At the tip of an insulated boom two matching side plates, 240 a year, carry the pivot of the bucket's bracket. From the pivot's axis, with the boom level: a steel box 120 mm wide and 200 mm high comes from behind, its middle 30 mm above the axis, and ends 180 mm short of it; the 170 mm wide insulating boom round that box ends at 330 mm; a bearing tube 125 mm across lies on the axis, and a 76 mm crank pin lies 39 mm ahead and 145 mm up. The bucket loads the tip with 4.6 kNm in line, or with 7 kNm as twist, as it turns about an axis 570 mm to the side of the boom and its middle swings 1250 mm further out. The levelling cylinder pushes or pulls on the crank pin with up to 49 kN.

The plates lie against the sides of the steel box. At 25 mm thick, the pair measures 170 mm outside, flush with the insulating boom. They are S355, laser cut.

Each plate starts 2 mm clear of the boom's end and so laps the steel box by 148 mm. At that end it is 255 mm high, 30 mm more than the box below and 25 mm more above, which leaves a ledge for the welds.

The front follows the two holes, with a radius of 82 mm round the bearing tube and 56 mm round the crank pin. That leaves 19 and 18 mm of steel. The holes are 0.2 mm larger than the tube and the pin, which run through both plates and are welded in.

As twist, 7 kNm loads the plates with 48 kN up and down. Just ahead of the box, 160 mm from the axis, they are only 201 mm high, and that gives about 46 MPa, against a yield point of 345 MPa.

The model, in CadQuery:

```python
"""Tip cheek."""

from math import acos, atan2, cos, degrees, radians, sin
import cadquery as cq


def polar(radius, angle, centre=(0, 0)):
    return centre[0] + radius * cos(radians(angle)), centre[1] + radius * sin(radians(angle))


FIT = 0.2
STUB_D = 76
TIP_BOSS = (125, 100, 186)
DROOP = 15
UPPER_SWING = 95
JIB_T = 25
EXTENSION_X = (900, 6900)
TIP_PIN = (7230, 310)
LEVEL_CRANK = 150
LEVEL_SHUT = 29
SLAVE_WAY = 184
SLAVE_CRANK = polar(LEVEL_CRANK, SLAVE_WAY - LEVEL_SHUT - UPPER_SWING + DROOP)


def belt(corners, plane="XZ"):
    """The closed outline around a row of corners, each a point or a round (x, y, radius)."""
    spots = [(cq.Vector(*c[:2]), c[2] if len(c) > 2 else 0) for c in corners]
    runs = []
    for (a, ra), (b, rb) in zip(spots, spots[1:] + spots[:1]):
        way = b - a
        angle = degrees(atan2(way.y, way.x) - acos((ra - rb) / way.Length))
        runs.append((polar(ra, angle, (a.x, a.y)), polar(rb, angle, (b.x, b.y))))
    wire = cq.Workplane(plane).moveTo(*runs[0][0])
    for (_, end), (after, _), (_, radius) in zip(runs, runs[1:] + runs[:1], spots[1:] + spots[:1]):
        wire = wire.lineTo(*end)
        if radius:
            wire = wire.tangentArcPoint(after, relative=False)
    return wire.close()


start = EXTENSION_X[1] - TIP_PIN[0] + 2
outline = [(start, -100), (-176, -78), (-160, -25), (0, 0, 82), (*SLAVE_CRANK, 56), (start, 155)]

result = (
    belt(outline)
    .moveTo(0, 0)
    .circle((TIP_BOSS[0] + FIT) / 2)
    .moveTo(*SLAVE_CRANK)
    .circle((STUB_D + FIT) / 2)
    .extrude(JIB_T / 2, both=True)
)
```
